A prosthetic elbow needs an end stop in both directions. This part turns with the shaft and meets both stops. Datum: the shaft axis, upper arm upright.

- Shaft: 8.02 mm ground square, flats along the forearm. No play is allowed.
- Forearm 5° from straight: the part meets a 15 mm round buffer, centred 18 mm below the axis, whose face is 6.5 mm in front of it.
- Forearm bent to 135°: it meets the floor of a pocket, 21.5 mm above the axis, in a plate whose underside is at 20 mm. The pocket reaches from 7 to 17.5 mm in front of the axis and, along the shaft, from −4 to +16.3 mm from mid-plane.
- Along the shaft, from mid-plane: a toothed sector lies against it at −3.5 mm, and a bush flange at +16 mm. The buffer is centred at +9 mm.
- A 2 mm dowel clocks it to the sector, 8.8 mm from the axis, 50° above the forearm's line.
- An 11.93 mm sleeve centres it at the flange end.
- Worst load: 68 N m on the buffer, when the loaded forearm falls.
- 150 a year.

One paddle serves both stops: its flat face meets the buffer, and its rounded tip the plate. The tip's distance from the axis is set so that it touches at exactly 135°.

On the buffer, 68 N m at 18 mm is 3.8 kN. The paddle is 5 mm thick at its root, 10.5 mm from that force, and 19.3 mm wide: 3800 × 10.5 / (19.3 × 5² / 6) = about 500 MPa. It tapers to 2 mm at the tip, where the bending is small. Hardened 420 stainless takes this.

The profile is constant along the shaft, so it is milled from one side, then faced and counterbored from the other. The 12 mm counterbore, 1.5 mm deep, takes the sleeve. The square is broached, then ground to 8.00 mm after hardening, so the shaft presses in without play. A 2.1 mm hole, 5 mm deep, takes the glued dowel.

The model, in CadQuery:

```python
"""Stop arm. Its paddle meets the bumper when the elbow is straight, and the base plate when it is fully bent.

Drawn with the elbow bent to 90 degrees: the forearm points to -X, the upper arm to +Y. Z runs along the shaft,
from 0 at the bush flange's end (+15.8 mm from mid-plane) to 19.3 at the sector (-3.5 mm)."""

import math
import cadquery as cq

STRAIGHT, BENT = 5, 135  # limits of the elbow


def polar(radius, angle, about=(0, 0)):
    return about[0] + radius * math.cos(math.radians(angle)), about[1] + radius * math.sin(math.radians(angle))


def bearing(a, b):
    return math.degrees(math.atan2(b[1] - a[1], b[0] - a[0]))


def acos(value):
    return math.degrees(math.acos(value))


PLATE_Z = 20
YOKE_IN = 17
BAR_FRONT = 8.5
SHAFT_A = 8
SHAFT_CORNER = 1.2
SLEEVE_D = 12
SLEEVE_PILOT = 1.5
BUSH_FLANGE = 1
STACK = YOKE_IN - BUSH_FLANGE - 0.2  # sector and stop arm reach this far to each side
BUMPER_H = 15
ELBOW_HUB, PADDLE_ROOT, PADDLE_KNEE, PADDLE_TIP, PADDLE_FILLET = 14, 5, 7.5, 2, 2.6
PADDLE_X = BAR_FRONT - BUMPER_H  # its face, with the elbow straight
STOP_DEPTH = 1.5
PADDLE_REACH = (PLATE_Z + STOP_DEPTH - PADDLE_TIP / 2 + (PADDLE_X - PADDLE_TIP / 2) * polar(1, BENT - STRAIGHT)[1]) / polar(-1, BENT - STRAIGHT)[0]
DOWEL_AT = polar(8.8, 130)
DOWEL_HOLE = 2.1
DOWEL_SEAT = 4.5
SECTOR_FACE = -3.5
STOP_ARM_T = STACK - SECTOR_FACE


def tangent(a, b):
    """The ends of the line that a taut band makes from circle a to circle b (x, y, r), going anticlockwise."""
    normal = bearing(a, b) - acos((a[2] - b[2]) / math.dist(a[:2], b[:2]))
    return polar(a[2], normal, a), polar(b[2], normal, b)


def square_hole(across, corner):
    return cq.Sketch().rect(across, across).vertices().fillet(corner)


def stop_arm_blank():
    hub = (0, 0, ELBOW_HUB / 2)
    knee, tip = ((PADDLE_X - t / 2, -reach, t / 2) for t, reach in ((PADDLE_ROOT, PADDLE_KNEE), (PADDLE_TIP, PADDLE_REACH)))
    hub_out, knee_in = tangent(hub, knee)
    knee_out, tip_in = tangent(knee, tip)
    under_knee, hub_in = tangent(knee, hub)
    # the paddle's face meets the underside of the hub's web here
    slope = (hub_in[1] - under_knee[1]) / (hub_in[0] - under_knee[0])
    corner = (PADDLE_X, under_knee[1] + (PADDLE_X - under_knee[0]) * slope)
    return (
        cq.Workplane("XY")
        .moveTo(*corner)
        .lineTo(*hub_in)
        .tangentArcPoint(hub_out, relative=False)
        .lineTo(*knee_in)
        .tangentArcPoint(knee_out, relative=False)
        .lineTo(*tip_in)
        .tangentArcPoint((PADDLE_X, -PADDLE_REACH), relative=False)
        .close()
        .extrude(STOP_ARM_T)
        .edges(cq.selectors.NearestToPointSelector((*corner, STOP_ARM_T / 2)))
        .fillet(PADDLE_FILLET)
        .rotate((0, 0, 0), (0, 0, 1), STRAIGHT - 90)
    )


shaft_hole = cq.Workplane("XY").placeSketch(square_hole(SHAFT_A, SHAFT_CORNER)).extrude(STOP_ARM_T)
sleeve_pilot = cq.Workplane("XY").circle(SLEEVE_D / 2).extrude(SLEEVE_PILOT)
dowel_hole = (
    cq.Workplane("XY", origin=(*DOWEL_AT, STOP_ARM_T))
    .circle(DOWEL_HOLE / 2)
    .extrude(-(DOWEL_SEAT + 0.5))
)

result = stop_arm_blank().cut(shaft_hole).cut(sleeve_pilot).cut(dowel_hole)
```
